Two equal gears, 20 mm over the tips and 28 mm wide, run side by side in this housing on axes 18 mm apart and press on each other with 3.7 kN. Each has a 15 × 21 × 12 needle cup with a 0.5 mm shim at its coupled end and an 8 × 12 × 8 cup with a 1 mm shim at the other; the coupled ends face opposite ways. From the front face on the input axis, the gears' middles lie 29.4 mm (output) and 29.6 mm (input) back. In front, a 24 mm ball bearing stands 1.5 mm out of the next flange on the output axis, and four M4 screws arrive at 0 and 10 mm to the side away from the output, 14 mm above and below. The rear plate, 54 mm back, has a 25 mm bore 3 mm deep on the input axis and M3 screws at ±22.5, ±9.5 mm. Both neighbours have a 4 mm dowel hole level with the input axis, on the side away from the output: 11 mm out in the front flange, 22 mm in the rear plate. Nothing may reach 15 mm past the output axis. Low mass matters; 400 a year.

Low mass asks for aluminium, and the thin walls between bearings for a strong one: 7075, milled and anodised.

Each gear goes in from its coupled end, so each bore steps down from one side: a seat for the 21 mm cup, a 20.5 mm chamber for the teeth, then a seat for the 12 mm cup. Large and small seats lie beside each other with 18 − 10.5 − 6 = 1.5 mm between them. Seats are 0.03 mm under the cups for the press fit.

The ball bearing's outer ring centres the front. A 25 mm spigot centres the rear plate, and a 4 mm dowel at each end fixes the angle.

End flanges 14 mm thick hold the screw threads. Between them the case narrows to 27 mm, which leaves 3.25 mm over the chambers. An M4 port underneath feeds grease to the mesh.

The part in FreeCAD (millimetres):

```python
"""Offset case.

Z runs to the rear from the front face on the input axis, +X points to the output axis and -Y is up.
A station (..._AT) counts from 54 mm in front of that face.
"""

import math
import FreeCAD as App
import Part
from FreeCAD import Vector


def four(x, y):
    return [(x, y), (-x, y), (-x, -y), (x, -y)]


PITCH = {2: 0.4, 2.5: 0.45, 3: 0.5, 4: 0.7, 5: 0.8, 10: 1}  # ISO metric; M10 is fine
DRILL_POINT = 140
REAM_STOCK, REAM_RUN_OUT = 0.2, 0.7
PILOT_PLAY, END_PLAY = 0.04, 0.1
PIN_PRESS = 0.02
CUP_PRESS = 0.03
LEAD_IN = 0.4
BODY = 38
HALF = BODY / 2
OFFSET = 18
TRANSDUCER_L = 54
CASE_L = 54
CASE_AT = TRANSDUCER_L
B6901 = (12, 24, 6)
HK1512 = (15, 21, 12)
HN0808 = (8, 12, 8)  # full complement: C0 is 6.7 kN, against 1.9 kN, its share of the gears' 3.7 kN
LARGE_SHIM = (15, 21, 0.5)
SMALL_SHIM = (8, 14, 1)
GREASE_PLUG_L, GREASE_WAY = 4, (1.5, 12)
GREASE_TAP = ([(0, 0)], 4, GREASE_PLUG_L + 1.1)  # spots, size, depth
NOSE_R, FLANK = 13.5, 45
FLANGE_BACK = 15.5
MOUNT_SPOTS = [(-18, 14), (-28, 14), (-28, -14), (-18, -14)]
THRUST_SEAT = 4.5  # the rest of the 6901 stands out as the offset case's pilot
FRONT_DOWEL_X, REAR_DOWEL_X, DOWEL = -11, -22, (4, 10)
OFFSET_FACE = 28
GEAR_SIDE = OFFSET_FACE / 2 + END_PLAY  # to either shim
FRONT_CUP_DEPTH = 2.8  # clear of the output shaft's circlip
STAGGER = 0.2  # each gear stands toward its socket, so that its teeth clear the other's large shim
OUTPUT_GEAR_AT = CASE_AT + FRONT_CUP_DEPTH + HK1512[2] + LARGE_SHIM[2] + GEAR_SIDE
INPUT_GEAR_AT = OUTPUT_GEAR_AT + STAGGER


def gear_bore(middle, through):
    """Seat, chamber, seat and knock-out hole for a gear whose middle lies that far from the mouth."""
    floor = middle + GEAR_SIDE + SMALL_SHIM[2]
    # diameter, depth measured from the mouth, lead-in
    return [
        (HK1512[1] - CUP_PRESS, middle - GEAR_SIDE, LEAD_IN),
        (20.5, floor, 0),
        (HN0808[1] - CUP_PRESS, floor + HN0808[2], 0.3),
        (9, through, 0),
    ]


CASE_FLANGE, WAIST = 14, 27
PLATE_W, PLATE_BEVEL = 55, 8.5
CASE_PILOT_D = 25
CASE_PILOT = (CASE_PILOT_D - PILOT_PLAY, 2.5)  # centres the rear plate, and lengthens the seat of the rear cup
CASE_TOP = CASE_L + CASE_PILOT[1]
INPUT_BORE = gear_bore(CASE_AT + CASE_TOP - INPUT_GEAR_AT, CASE_TOP)
OUTPUT_BORE = [(B6901[1], B6901[2] - THRUST_SEAT + END_PLAY, 0.3), *gear_bore(OUTPUT_GEAR_AT - CASE_AT, CASE_L)]
CASE_PORT = (OFFSET / 2, WAIST / 2, OUTPUT_GEAR_AT - CASE_AT)  # grease goes in at the mesh
CASE_FRONT_TAPS = ([(x + OFFSET, y) for x, y in MOUNT_SPOTS], 4, 9.2)
CASE_FRONT_DOWEL = ([(FRONT_DOWEL_X, 0)], DOWEL[0] - PIN_PRESS, DOWEL[1] / 2)  # spots, diameter, depth
CASE_REAR_TAPS = (four(22.5, 9.5), 3, 6.2)
CASE_REAR_DOWEL = ([(REAR_DOWEL_X, 0)], *CASE_FRONT_DOWEL[1:])


def front(z):
    return App.Placement(Vector(0, 0, z), App.Rotation(Vector(1, 0, 0), 180))


def rear(z):
    return App.Placement(Vector(0, 0, z), App.Rotation())


def underside(spot):
    return App.Placement(Vector(*spot), App.Rotation(Vector(1, 0, 0), -90))


def turned(outline):
    """A solid of revolution about Z from its half outline (radius, z)."""
    points = [(0, outline[0][1]), *outline]
    if outline[-1][0]:
        points.append((0, outline[-1][1]))
    points.append(points[0])
    section = Part.Face(Part.makePolygon([Vector(r, 0, z) for r, z in points]))
    return section.revolve(Vector(0, 0, 0), Vector(0, 0, 1), 360)


def nosed(half, back, z, length, round_back=False):
    """Two flanks that meet in the round nose about the output axis; back holds the other corners above y = 0, from the input axis."""
    flank = math.radians(FLANK)
    apex = OFFSET + NOSE_R / math.sin(flank)
    corners = [
        (OFFSET + NOSE_R * math.sin(flank), NOSE_R * math.cos(flank)),
        (apex - half / math.tan(flank), half),
        *back,
    ]
    upper = [Vector(x, y, z) for x, y in corners]
    lower = [Vector(x, -y, z) for x, y in corners]
    nose = Part.Arc(lower[0], Vector(OFFSET + NOSE_R, 0, z), upper[0])
    if round_back:
        end = Part.Arc(upper[-1], Vector(-FLANGE_BACK, 0, z), lower[-1])
    else:
        end = Part.LineSegment(upper[-1], lower[-1])
    wire = Part.Wire([
        nose.toShape(),
        *Part.makePolygon(upper).Edges,
        end.toShape(),
        *Part.makePolygon(lower[::-1]).Edges,
    ])
    return Part.Face(wire).extrude(Vector(0, 0, length))


CASE_REAR_CORNERS = [(PLATE_BEVEL - PLATE_W / 2, HALF), (-PLATE_W / 2, HALF - PLATE_BEVEL)]
WAIST_CORNER = (-math.sqrt(FLANGE_BACK ** 2 - (WAIST / 2) ** 2), WAIST / 2)


def point_length(d):
    return d / 2 / math.tan(math.radians(DRILL_POINT / 2))


def core_depth(size, depth):
    """How deep the tap drill's full diameter goes."""
    return depth + 2 * PITCH[size]


def reaming_drill(d):
    return round(d - REAM_STOCK, 1)


def sink(shape, plane, spots, outline):
    """Cuts a round hole of the half outline (radius, depth) at each spot of a face."""
    cutter = turned([(r, -depth) for r, depth in outline])
    for x, y in spots:
        place = plane * App.Placement(Vector(x, y, 0), App.Rotation())
        shape = shape.cut(cutter.transformed(place.toMatrix()))
    return shape


def drilled(d, depth):
    return [(d / 2, depth), (0, depth + point_length(d))]


def drill(shape, plane, spots, d, depth):
    return sink(shape, plane, spots, [(d / 2, 0), *drilled(d, depth)])


def tap(shape, plane, spots, size, depth):
    core = size - PITCH[size]
    outline = [(size / 2, 0), (size / 2, depth), (core / 2, depth), *drilled(core, core_depth(size, depth))]
    return sink(shape, plane, spots, outline)


def ream(shape, plane, spots, d, depth):
    core = reaming_drill(d)
    outline = [(d / 2 + 0.3, 0), (d / 2, 0.3), (d / 2, depth), (core / 2, depth), *drilled(core, depth + REAM_RUN_OUT)]
    return sink(shape, plane, spots, outline)


def bore(shape, plane, steps, spots=((0, 0),)):
    outline, mouth = [], 0
    for d, depth, lead_in in steps:
        if lead_in:
            outline.append((d / 2 + lead_in, mouth))
        outline += [(d / 2, mouth + lead_in), (d / 2, depth)]
        mouth = depth
    return sink(shape, plane, spots, outline)


def grease_port(shape, spot):
    shape = tap(shape, underside(spot), *GREASE_TAP)
    return drill(shape, underside(spot), GREASE_TAP[0], *GREASE_WAY)


def spigot(z, d, length):
    return turned([(d / 2, z), (d / 2, z + length - LEAD_IN), (d / 2 - LEAD_IN, z + length)])


case = nosed(HALF, [(-FLANGE_BACK, HALF)], 0, CASE_FLANGE)
case = case.fuse(nosed(WAIST / 2, [WAIST_CORNER], CASE_FLANGE, CASE_L - 2 * CASE_FLANGE, round_back=True))
case = case.fuse(nosed(HALF, CASE_REAR_CORNERS, CASE_L - CASE_FLANGE, CASE_FLANGE))
case = case.fuse(spigot(CASE_L, *CASE_PILOT)).removeSplitter()
case = bore(case, front(0), OUTPUT_BORE, [(OFFSET, 0)])
case = bore(case, rear(CASE_TOP), INPUT_BORE)
case = grease_port(case, CASE_PORT)
case = tap(case, front(0), *CASE_FRONT_TAPS)
case = ream(case, front(0), *CASE_FRONT_DOWEL)
case = tap(case, rear(CASE_L), *CASE_REAR_TAPS)
case = ream(case, rear(CASE_L), *CASE_REAR_DOWEL)

result = case.removeSplitter()
Part.show(result)
```
